- Joins the waist drive of a 1700 mm walking robot to its pelvis. The upper body turns on this drive, 90° each way.
- Datum: centre of the drive's output face, z up, y to the rear.
- Drive, output upward: the underside of its 100 mm flange lies at z −54.8, with six M4 threads on a 90 mm circle, the first 30° from x, and a 3 mm dowel on that circle, 15° from x toward the front. Below the flange its barrel is 76 mm across.
- Pelvis: top face at z −89.2, with M5 clearance holes at (±14, ±56) and 3 mm dowel holes at (0, ±56).
- A computer case stands in front, from y −63 forward.
- A hip drive stands upright on either side, its axis at (±74, 0): 56 mm across up to its lid at z −61.2, with its lead above; 68 mm across below z −71.7, and 76 mm below z −80.7.
- Loads: 157 N m about the axis, 110 N m tipping in any direction, 430 N down.
- Dry indoor use; 10 a year.

The part has to bridge 34.4 mm between flange and pelvis, and leave the barrel free. I make a 16 mm plate with a 76 mm bore under the flange, and stand it on two feet, each 40 × 12 mm and 18.4 mm high, over the pelvis holes.

With the chest turned sideways, the 110 N m tips the feet about their edges at x 20. The far screws have a lever of 34 mm and the near ones 6, which puts about 1.6 kN on each far M5. Threads 12 mm deep in the feet carry that easily. The screws' grip takes the turning load, and two dowel seats between them place the plate.

Beside the bore the ring narrows to 7 mm, to clear the hip drives by about 1 mm, and to under 6 mm at the dowel holes, which just reach its outer edge. Steel, three times as stiff as aluminium, keeps it from yielding to the tipping load there. At ten a year it is milled from the block in two set-ups, then nickel plated against rust.

CAD program (build123d, mm):

```python
"""Waist plate. From the waist's output face."""

import math
from collections import namedtuple
from dataclasses import dataclass
from build123d import *

HIP_Z = 960
Bolts = namedtuple("Bolts", "circle count d length start")
PITCH = {2: 0.4, 2.5: 0.45, 3: 0.5, 4: 0.7, 5: 0.8, 6: 1, 8: 1.25, 10: 1.5}  # ISO 261 coarse
CLEARANCE = {2: 2.4, 2.5: 2.9, 3: 3.4, 4: 4.5, 5: 5.5, 6: 6.6}  # ISO 273 medium
LEAD_IN = 0.4
DOWELS, DOWEL_PRESS, DOWEL_PLAY = {2: (8, 3), 3: (10, 4), 6: (20, 6)}, 0.01, 0.1  # ISO 2338 m6: length, and how far it stands out
BEARING_WIDTH, REAR_WALL, BRAKE_WIDTH = 5, 6, 8
BEARING_CAP, END_PLAY = 1, 0.05  # the rear bearing lies between the housing's lip and the brake; a module without a brake has a cap in its place
BOARD = 1.6
BOARD_ROOM = 3.4
LID_SKIN = 1.5
TRACK_GAP = 1 + 0.4  # from the board to the encoder rings: a reader's height, and its air gap
SHAFT_GAP, RING_LIP = 4.5, 0.5  # from the board to the rotor shaft; each encoder ring has a lip that seats on the faced end of its shaft or tube


@dataclass(frozen=True)
class Module:
    """One size of joint module. z runs from the output face to the lid."""
    name: str
    reducer: str
    motor: str
    ratio: int
    rated: float  # N m at the output
    peak: float
    speed: int  # degrees a second
    ring: float  # circular spline and output bearing, across
    race: float  # the turning output ring, across
    face: float  # its thickness
    cup: float  # the flexspline's length
    teeth: float  # the teeth's width
    pitch: float  # their pitch circle
    register: float  # the circular spline's pilot
    boss: tuple  # the flexspline's boss: across, thick
    pilot: float  # the output hub's pilot
    washer: float  # its flange's thickness
    flange: tuple  # the housing's flange: across, thick
    barrel: float  # the housing round the motor: the pilot for its bracket
    tail: tuple  # the housing round brake and board: outside, inside
    stator: tuple  # outside, inside, stack, length over the windings
    rotor_bore: float
    bearing: tuple  # name, bore, outside
    shaft_bore: float
    tube: tuple  # the wire tube: outside, inside
    tracks: tuple  # the output's and the motor's encoder ring, across
    brake: float  # N m on the rotor; at the output it lies between rated and peak
    dowel: int
    clock: float  # the angle of the housing's dowel
    pins: tuple  # the flexspline's two dowels: circle, across, long
    collar: float  # thickness of the bracket round the barrel
    plate: float  # thickness of the bracket on the output
    flex: Bolts
    stack: Bolts
    stack_seat: float
    lid: Bolts
    output: Bolts
    mount: Bolts
    grams: dict
    gears: str = ""  # whose reducer it has, if not its own size's

    spline_end = property(lambda m: m.face + m.cup)
    housing_start = property(lambda m: m.spline_end + 2)
    seat = property(lambda m: m.housing_start + m.flange[1])
    front_bearing = property(lambda m: m.spline_end + 1.7)
    winding_start = property(lambda m: m.spline_end + 4.5)
    iron_start = property(lambda m: m.winding_start + (m.stator[3] - m.stator[2]) / 2)
    iron_end = property(lambda m: m.iron_start + m.stator[2])
    wall = property(lambda m: m.winding_start + m.stator[3] + 1)
    wall_end = property(lambda m: m.wall + REAR_WALL)
    rear_bearing = property(lambda m: m.wall_end - END_PLAY - BEARING_WIDTH)
    spacer = property(lambda m: 3 if m.brake else 6)
    board = property(lambda m: m.wall_end + (BRAKE_WIDTH if m.brake else BEARING_CAP) + m.spacer)
    housing_end = property(lambda m: m.board + BOARD + BOARD_ROOM)
    length = property(lambda m: m.housing_end + LID_SKIN)
    stub = property(lambda m: m.bearing[1] - 1)  # the shaft's ends, each with a flat
    flat = property(lambda m: m.stub / 2 - 0.5)
    lead_r = property(lambda m: m.lid.circle / 2 - 1.5)
    stepped = property(lambda m: m.tail[0] < m.barrel)
    boot_x = property(lambda m: 5.3 - m.tail[1] / 2)  # outside the encoder rings
    shaft_start = property(lambda m: m.spline_end - m.teeth + 0.6)
    shaft_end = property(lambda m: m.board - SHAFT_GAP)
    tube_end = property(lambda m: m.board - TRACK_GAP - RING_LIP)

    def __hash__(self):
        return hash(self.name)


LARGE = Module("Large", "strain wave reducer, hollow cup set 25, 100 to 1, 67 N m, peak 157", "frameless torque motor 68 x 18 with thermistor, 48 V, 1.2 N m, 11 A, peak 25 A", 100, 67, 157, 190,
               ring=85, race=62, face=10, cup=31.8, teeth=10, pitch=63.5, register=68, boss=(40, 5.3), pilot=20, washer=3, flange=(100, 11), barrel=76, tail=(56, 50),
               stator=(68, 50, 18, 28), rotor_bore=40, bearing=("6802", 15, 24), shaft_bore=11, tube=(10, 8), tracks=(21, 32.6), brake=1.2, dowel=3, clock=15, pins=(34, 4, 12), collar=16, plate=12,
               flex=Bolts(30, 8, 6, 16, 0), stack=Bolts(75, 12, 4, 45, 0), stack_seat=5.3, lid=Bolts(43, 3, 2.5, 20, 0), output=Bolts(48, 6, 5, 20, 0), mount=Bolts(90, 6, 4, 25, 30),
               grams=dict(outer=520, inner=200, spline=210, flexspline=84, generator=126, stator=270, rotor=90, brake=80, disc=10))
X = Vector(1, 0, 0)
Z = Vector(0, 0, 1)
DOWN = (Align.CENTER, Align.CENTER, Align.MAX)


def frame(origin, z, x):
    return Plane(origin, x_dir=x, z_dir=z).location


def polar(r, degrees):
    return r * math.cos(math.radians(degrees)), r * math.sin(math.radians(degrees))


YAW_FACE = 68
HIP_PLATE_Z = HIP_Z + YAW_FACE + LARGE.seat
WAIST_FACE = 1188
WAIST_POSTS, WAIST_DOWELS = [(x, y) for x in (-14, 14) for y in (-56, 56)], (-56, 56)


def belt(*wheels):
    """An outline drawn counter-clockwise round circles (x, y, r); a negative r is a hollow, 0 a sharp corner."""
    runs = []
    for (x0, y0, r0), (x1, y1, r1) in zip(wheels, wheels[1:] + wheels[:1]):
        turn = math.atan2(y1 - y0, x1 - x0) - math.acos((r0 - r1) / math.hypot(x1 - x0, y1 - y0))
        out = Vector(math.cos(turn), math.sin(turn))
        runs.append((Vector(x0, y0) + out * r0, Vector(x1, y1) + out * r1))
    edges = []
    for (a, b), (c, _) in zip(runs, runs[1:] + runs[:1]):
        edges.append(Edge.make_line(a, b))
        if (c - b).length > 1e-4:
            edges.append(Edge.make_tangent_arc(b, b - a, c))
    return Face(Wire(edges))


def both_sides(*wheels):
    """The same for an outline that is symmetric about x = 0: its right half, from the bottom up."""
    return belt(*wheels, *((-x, y, r) for x, y, r in wheels[not wheels[0][0]:len(wheels) - (not wheels[-1][0])][::-1]))


def slab(outline, plane, start, end, mode=Mode.ADD):
    """Extrudes an outline on a plane between two heights above it."""
    extrude(plane.offset(start) * outline, amount=end - start, dir=plane.z_dir, mode=mode)


def oblong(x0, x1, y0, y1, r=0):
    return belt((x1 - r, y0 + r, r), (x1 - r, y1 - r, r), (x0 + r, y1 - r, r), (x0 + r, y0 + r, r))


def along_z(outline, z0, z1, mode=Mode.ADD):
    slab(outline, Plane.XY, z0, z1, mode)


def circle_of(bolts, z=0):
    return [Pos(*polar(bolts.circle / 2, bolts.start + 360 * k / bolts.count), z) for k in range(bolts.count)]


def facing(z):
    """Turns a place at height z so that its own z points down."""
    return Pos(0, 0, z) * Rot(180, 0, 0)


def drill(places, d, depth):
    """Holes that go into the work along -z of each place."""
    with Locations(*places):
        Cylinder(d / 2, depth, align=DOWN, mode=Mode.SUBTRACT)


def core(d):
    """The tapping drill."""
    return 2.05 if d == 2.5 else round(d - PITCH[d] + 0.01, 1)


def tap(places, d, depth):
    """Blind tapped holes, drilled two pitches deeper than their thread."""
    drill(places, d, depth)
    drill(places, core(d), depth + 2 * PITCH[d])


def pilot_bore(mouth, d, depth):
    """An H7 bore along -z of a place, with its lead-in."""
    drill([mouth], d, depth)
    with Locations(mouth):
        Cone(d / 2 - 0.5, d / 2 + LEAD_IN, LEAD_IN + 0.5, align=DOWN, mode=Mode.SUBTRACT)


def dowel_seat(d):
    """The reamer for a pressed dowel; none is under 2 mm."""
    return max(round(d - DOWEL_PRESS, 2), 2)


def dowel_seats(places, d):
    """Reamed blind holes; each dowel is pressed in along -z of its place."""
    drill(places, dowel_seat(d), DOWELS[d][0] - DOWELS[d][1] + 1)


def mount_holes(m, drive, thick=None, dowel_depth=None):
    """Bore and bolt circle of a bracket round a module's barrel, and four mirrored holes for its dowel, of which the waist drive uses one."""
    pilot_bore(drive * facing(m.seat), m.barrel, thick or m.collar)
    drill([drive * p * facing(m.seat) for p in circle_of(m.mount)], CLEARANCE[m.mount.d], thick or m.collar)
    angles = sorted({a + s * m.clock for a in (0, 180) for s in (-1, 1)})
    drill([drive * Pos(*polar(m.mount.circle / 2, a)) * facing(m.seat) for a in angles], m.dowel + DOWEL_PLAY, dowel_depth or thick or m.collar)


top, foot = -LARGE.seat, HIP_PLATE_Z + LARGE.collar - WAIST_FACE
with BuildPart() as plate:
    along_z(both_sides((14, -55, 7.5), (25, -22, 20), (25, 22, 20), (14, 55, 7.5)), top - LARGE.collar, top)
    for y in (-1, 1):
        along_z(oblong(-20, 20, *sorted((y * 50, y * 62)), 5.5), foot, top - LARGE.collar)
    mount_holes(LARGE, frame((0, 0, 0), -Z, X))
    tap([Pos(x, y, 0) * facing(foot) for x, y in WAIST_POSTS], 5, 12)
    dowel_seats([Pos(0, y, 0) * facing(foot) for y in WAIST_DOWELS], 3)

result = plate.part
```
